- Purpose: carry a miniature motor's torque to a crown gear at right angles, 5.4 to 1.
- Datum: the motor's front face, on its axis.
- Motor shaft: 1.0 mm, ends at 3.7 mm, with a straight knurl 1.08 mm across between 0.8 and 3.0 mm.
- Crown gear: acetal, 54 teeth, module 0.3, pressure angle 20°. Its axis crosses the motor's at 10.6 mm. Its teeth lie between 2.0 and 3.0 mm, with tips 1.33 mm and roots 2.05 mm from the motor's axis.
- It passes through a 4.2 mm hole when the motor is fitted.
- Speed 33,500 rpm in hover, up to 44,000. Torque up to 1.7 mN m when the rotor is blocked.
- Needed: 400,000 a year.

The ratio fixes 54 / 5.4 = 10 teeth. With so few, standard teeth would be undercut: at 20° that needs a profile shift of at least 0.415, and I take 0.42. The tip diameter becomes 3.85 mm, which passes the 4.2 mm hole and leaves 0.12 mm at the gear's roots.

The worst tooth force is 1.7 / 1.5 = 1.1 N, so a plastic pinion will do. I choose nylon because it wears less against acetal than acetal on itself. It is injection moulded through a pin gate on one end face, which at this volume costs far less than cut brass.

The bore is 0.99 mm for a light press, and the knurl bites on top of that. Below the teeth, 0.7 mm of wall remains. The length of 3.2 mm gives the press its grip and covers the whole mesh. A 0.3 mm lead-in starts the pinion straight on the shaft.

The model, in CadQuery:

```python
"""Pinion. Its origin is the end that faces the motor, on the axis and 0.5 mm ahead of the motor's front face; z runs away from the motor, and the other end is flush with the shaft's."""

from math import acos, cos, degrees, pi, radians, sin, tan
import cadquery as cq

LEAD_IN = 0.3
MOTOR_SHAFT_D = 1.0
MODULE = 0.3
PINION_TEETH = 10
SHIFT = 0.42
PRESSURE = 20
ADDENDUM, DEDENDUM = 1.0, 1.4  # in modules
PINION_L = 3.2
PINION_PRESS = 0.01


def slope(angle):
    return tan(radians(angle))


def polar(r, angle, x=0, y=0):
    return x + r * cos(radians(angle)), y + r * sin(radians(angle))


def pinion_half_angle(r):
    """Half the angle of a pinion tooth at a radius; the flank is radial under the base circle."""
    involute = lambda a: tan(a) - a
    base = MODULE * PINION_TEETH / 2 * cos(radians(PRESSURE))
    return (pi / 2 + 2 * SHIFT * slope(PRESSURE)) / PINION_TEETH + involute(radians(PRESSURE)) - involute(acos(min(base / r, 1)))


def make_pinion():
    """Involute teeth, shifted so that their roots aren't undercut"""
    pitch_r = MODULE * PINION_TEETH / 2
    root, tip = pitch_r + MODULE * (SHIFT - DEDENDUM), pitch_r + MODULE * (SHIFT + ADDENDUM)
    radii = [pitch_r * cos(radians(PRESSURE)), pitch_r, (pitch_r + tip) / 2, tip]
    flank = [(r, degrees(pinion_half_angle(r))) for r in radii]
    step = 360 / PINION_TEETH

    profile = cq.Workplane("XY").moveTo(*polar(root, -flank[0][1]))
    for k in range(PINION_TEETH):
        mid = k * step
        rising = [polar(r, mid - a) for r, a in flank]
        falling = [polar(r, mid + a) for r, a in reversed(flank)]
        profile = (
            profile.lineTo(*rising[0])
            .spline(rising[1:], includeCurrent=True)
            .lineTo(*falling[0])
            .spline(falling[1:], includeCurrent=True)
            .lineTo(*polar(root, mid + flank[0][1]))
        )
        if k < PINION_TEETH - 1:
            profile = profile.lineTo(*polar(root, mid + step - flank[0][1]))

    lead_in = cq.Solid.makeCone(MOTOR_SHAFT_D / 2 + LEAD_IN, MOTOR_SHAFT_D / 2 - 0.1, LEAD_IN + 0.1)
    return (
        profile.close()
        .moveTo(0, 0)
        .circle((MOTOR_SHAFT_D - PINION_PRESS) / 2)
        .extrude(PINION_L)
        .cut(cq.Workplane(obj=lead_in))
    )


result = make_pinion()
```
